- The visible silver ring round a mower's height dial. It hides a lamp board, frames the scale and holds a light ring down.
- Datum: the flat deck that it stands on, z up from there, radii from the dial's axis.
- Inside the deck a drum of radius 45.5 mm rises to z = 23.5. Its top carries the scale, with ticks out to radius 35 that must stay visible. The knob in the scale's middle has a radius of 26 mm, and its grip rises to z = 29.5.
- Three 3.5 mm thread-forming screws come up through the deck at radius 62, 120° apart, and stand 10 mm proud.
- The lamp board covers radius 70 to 88; its screw heads reach z = 4.
- The light ring's top face is at z = 4, out to radius 93.7. A lip of radius 90.9 rises from it to z = 7 and needs centring.
- Hand pressure, knocks in transit, years of sun and rain.
- 100,000 a year.

Sun and a silver finish point to ASA, moulded and painted.

The shape is a shallow cone with a wall of about 2.4 mm. It rests at both ends: the inner edge on the scale's drum between radius 42.5 and 45, the rim on the light ring. A hand that leans on it therefore presses on these seats and the bosses, not on the screws. The rim's bore of radius 91.1 leaves 0.2 mm round the ring's lip, which centres the ring without a fastener.

The crest lies at radius 53. Inside it the surface dips to the scale, so the ticks stay open to view and fingers have room round the knob.

Three bosses, 7.7 mm across, stand on the deck inside the lamp board. They are some 23 mm tall, so their 2.7 mm screw holes run up almost the whole way. A solid upper end would sink and show through the paint. Coring alone is likely to leave a mark too: with their draft the bosses are 8.5 mm across at the root, which leaves 3 mm round the hole against a face of 2.4 mm. A groove 0.7 mm deep and 2 mm wide in the underside of the face therefore runs round each root. It takes plastic away from the joint and leaves 1.7 mm of face above it. The boss itself stays thick, so a faint mark is still possible, and the first painted mouldings must be looked at there.

CAD program (CadQuery, mm):

```python
"""Dial surround. Heights are counted from the lawn: the deck, which is the brief's z = 0, lies at DRUM_Z."""

from math import cos, dist, radians, sin, tan
import cadquery as cq

WALL = 2.8  # of the mower's large panels; here it only sets radii
DRAFT = 1.0
COVE = WALL / 2
ROOT = WALL / 4
MEDIUM = (3.5, 13)
DIAL_R = 94
DRUM_Z = 255.5
RING_Z = 259.5
DIAL_TOP = 284.5
SCALE_Z = 279
DIAL_SCREW_R = 62


def lean(height, draft=DRAFT):
    """What a drafted wall gains or loses over a height."""
    return abs(height) * tan(radians(draft))


def round_about(r, count, first=0):
    angles = [radians(first + 360 * k / count) for k in range(count)]
    return [(r * cos(a), r * sin(a)) for a in angles]


def posts(places, d, tip, foot, draft=DRAFT):
    """Round posts or holes of diameter d at height tip, which widen by the draft toward height foot."""
    cone = cq.Solid.makeCone(d / 2, d / 2 + lean(foot - tip, draft), abs(foot - tip),
                             cq.Vector(0, 0, tip), cq.Vector(0, 0, 1 if foot > tip else -1))
    return cq.Workplane(obj=cq.Compound.makeCompound([cone.moved(cq.Location((x, y, 0))) for x, y in places]))


def turned(points):
    """A round piece from half its section, in points (r, z)."""
    return cq.Workplane("XZ").polyline(points).close().revolve(360, (0, 0, 0), (0, 1, 0))


rim, crest = DIAL_R - 0.5, 53
groove_d, groove_rise = 12.4, 0.76  # round each boss's root, against sink marks: 2 wide, and 0.7 deep square to the sloping face
screws = round_about(DIAL_SCREW_R, 3, 60)

# half the section, in points (r, z), and its rounded corners (r, z, corner radius)
points = [(42.5, SCALE_Z), (45, SCALE_Z), (crest, DIAL_TOP - 2.4), (rim - 2.7, 266), (rim - 2.4, RING_Z), (rim, RING_Z),
          (rim - 0.5, 267.5), (crest, DIAL_TOP + 0.3), (42.5, SCALE_Z + 1.2)]
rounded = [(crest, DIAL_TOP - 2.4, COVE), (rim - 2.7, 266, COVE), (rim - 0.5, 267.5, 1.5), (crest, DIAL_TOP + 0.3, 3)]
section = cq.Sketch().polygon(points + points[:1])
for r, z, radius in rounded:
    section = section.reset().vertices(cq.selectors.NearestToPointSelector((r, z, 0))).fillet(radius)
section.reset()

dial = cq.Workplane("XZ").placeSketch(section).revolve(360, (0, 0, 0), (0, 1, 0))

# each groove starts as a round pocket, whose middle the boss then fills
grooves = posts(screws, groove_d, DIAL_TOP - 2.4, 266).intersect(
    turned([(0, 260), (rim - 2.7, 260), (rim - 2.7, 266 + groove_rise),
            (crest, DIAL_TOP - 2.4 + groove_rise), (0, DIAL_TOP - 2.4 + groove_rise)]))
dial = dial.cut(grooves)

# bosses end within the wall that carries them
bosses = posts(screws, 2.2 * MEDIUM[0], DRUM_Z, DIAL_TOP).intersect(
    turned([(0, 250), (rim, 250), (rim, 266), (crest, DIAL_TOP - 1), (0, DIAL_TOP - 1)]))
dial = dial.union(bosses)

# the root of each boss, on the floor of its groove
dial = dial.edges().filter(
    lambda e: e.BoundingBox().zmin > 270
    and any(dist(e.startPoint().toTuple()[:2], at) < 5 for at in screws)
).fillet(ROOT)

# the cored holes that the thread-forming screws cut into
pilot_floor = DRUM_Z + 23
pilot_d = round(0.76 * MEDIUM[0], 1) - lean(pilot_floor - DRUM_Z, 0.5)
dial = dial.cut(posts(screws, pilot_d, pilot_floor, DRUM_Z - 0.2, 0.55))

result = dial
```
